In a small robot, a nylon link pushes a leg arm up and down and needs a bearing where it meets the arm. The arm is 2 mm acrylic with a 3.6 mm hole. From the arm's outer face, the link's hub occupies 0.7 to 4.2 mm. Its bore is 4.8 mm wide up to 2.9 mm and 4 mm wide beyond that. An M2.5 bolt passes through everything, with its head behind the arm and a lock nut outside. The link must turn freely while the nut is tight, and the acrylic must not be squeezed. The link's force reaches 46 N: the servo's 0.18 N m gives 12.4 N square to its 14.5 mm crank, but at the crank's lowest setting the link lies only 15.6 degrees off the crank's line, and 12.4/sin 15.6° = 46 N. There is no lubrication. Twenty a year.

The bolt needs a solid metal path from head to nut. I turn a sleeve from free-cutting brass, which also runs dry against nylon.

Its 3.5 mm spigot is bonded into the arm and is 2.1 mm long, 0.1 mm more than the sheet, so the bolt head bears on brass. A flange, 6.5 mm wide and 0.5 mm thick, seats on the arm's outer face.

Outside, the bush follows the link's stepped bore with 0.15 mm of clearance: 4.65 mm diameter up to 2.7 mm, then 3.85 mm up to 4.4 mm. The nut tightens on that end and leaves the link 0.2 mm of float each way. A 0.2 mm chamfer helps the link on.

The larger step alone carries 46/(4.65 x 2) = 4.9 MPa, which nylon that only rocks to and fro can take. The 2.6 mm bore leaves a 0.45 mm wall at the spigot, where the arm supports it.

The model, in build123d:

```python
"""Link bush. Its spigot and flange are bonded to the beam; the link turns on it, kept on by the link bolt's nut."""

from build123d import *

SHEET = 2  # cast sheet, picked to within 0.1
SPLINE_D = 4.8
SPLINE_TOP = 11.3
HORN_H = 4
HORN_SEAT = 8.6
SOCKET_DEPTH = SPLINE_TOP - HORN_SEAT
HORN_BORE = 2.6
LINK_BORE, LINK_FIT = 4, 0.15
LINK_GAP = 0.2
BUSH_L, BUSH_STEP = HORN_H + 2 * LINK_GAP, SOCKET_DEPTH
BUSH_HEAD_D, BUSH_NECK_D, BUSH_CHAMFER = SPLINE_D - LINK_FIT, LINK_BORE - LINK_FIT, 0.2
FLANGE_D, FLANGE_T = 6.5, 0.5
SPIGOT_D, SPIGOT_L = 3.5, SHEET + 0.1  # longer than the beam is thick, so that the bolt clamps only brass
UP = (Align.CENTER, Align.CENTER, Align.MIN)
DOWN = (Align.CENTER, Align.CENTER, Align.MAX)

with BuildPart() as bush:
    Cylinder(SPIGOT_D / 2, SPIGOT_L, align=DOWN)
    Cylinder(FLANGE_D / 2, FLANGE_T, align=UP)
    Cylinder(BUSH_HEAD_D / 2, BUSH_STEP, align=UP)
    Cylinder(BUSH_NECK_D / 2, BUSH_L, align=UP)
    chamfer(bush.edges().filter_by(GeomType.CIRCLE).group_by(Axis.Z)[-1], BUSH_CHAMFER)
    Hole(HORN_BORE / 2)

result = bush.part
```
